Please draw the foot that goes on each end of a landing skid. The skid is a level aluminium tube, 20 mm outside, 17 mm inside. The drone stands on four of these feet, about 55 N each, and lands on them at up to 1.5 m/s, on gravel, concrete or wet grass.

The lowest metal or plastic along the skid is a clamp fitting. It reaches 13.5 mm below the tube's axis and begins 160 mm from the tube's end. It must not touch flat ground.

The foot should go on by hand without adhesive or screws, stay on when the skid is dragged, and close the tube against mud. Sun, rain and 0 to 40 °C. Yearly need: 480.

Grip, cushioning and a push fit all point to rubber, and EPDM stands sun and rain. A two-part mould with a core pin for the bore is enough.

The foot is 33 mm across, so it reaches 16.5 mm below the tube's axis and holds the clamp fitting 3 mm off flat ground while the drone stands. There are 6.8 mm of rubber under the tube to soften the landing.

They don't keep the clamp fitting off the ground in a hard one. At 1.5 m/s the 5.6 kg on each foot bring 6.3 J. To stop that within 3 mm takes 2.1 kN on average, but the tube yields at about 0.7 kN on the foot, 150 mm out from the clamp fitting, and the legs' spring takes only part of the rest. So on the feet alone the clamp fitting strikes. Its designer is therefore asked for a rubber strip 2 mm thick, 20 mm wide and 38 mm long, bonded along the underside of each fitting and centred on the line nearest the ground. The foot leaves room for it: before the drone's weight squeezes the feet, the strip is 1 mm clear of flat ground. In a hard landing rubber meets the ground there too, and the blow goes straight up the leg. On flat ground the tube doesn't yield, as it can bend by 700 x 150³ / (3 x 69,000 x 3,750) = 3 mm first, and the strip lands after 1 mm. On gravel a stone under the foot can keep the strip off the ground for longer, and a hard landing may then leave the tube bent. So thin a strip keeps the fitting itself off the ground but softens the blow little; that is left to the legs. The model below is of the foot alone.

The bore is 19.4 mm on a 20 mm tube and grips over 46 mm of length, which holds it without adhesive. Its mouth opens by 0.8 mm on the radius so that it starts easily.

The end is closed and 8 mm thick, which keeps mud out and takes knocks on the tube's sharp edge. Its outer edge is rounded at 5 mm, and the back tapers down to a thin collar, so that the foot slides over grass when dragged. A shallow groove runs round the body.

The model, in build123d:

```python
"""Skid cap. Along z, from the tube's end; the bore is tight on the tube."""

from build123d import *

LEG_D = 20
CAP_L = 56
CAP_D = 33  # reaches 3 mm lower than the clamp fitting, whose rubber strip takes up 2 of them
CAP_END = 8


def outline(points, plane=Plane.XY):
    """A closed polygon; a point's third number rounds that corner."""
    with BuildSketch(plane) as sketch:
        with BuildLine():
            Polyline(*[p[:2] for p in points], close=True)
        make_face()
        for point in points:
            if len(point) > 2:
                fillet(sketch.vertices().sort_by_distance(point[:2])[0], point[2])
    return sketch.sketch


r, bore, mouth = CAP_D / 2, LEG_D / 2 - 0.3, CAP_END - CAP_L
with BuildPart() as cap:
    revolve(outline([(0, CAP_END), (r, CAP_END, 5), (r, -7), (r - 0.8, -8), (r, -9), (r, -26, 8), (bore + 3.2, mouth + 7), (bore + 3.2, mouth, 1), (bore + 0.8, mouth), (bore, mouth + 2), (bore, 0), (0, 0)], Plane.XZ), Axis.Z)

result = cap.part
```
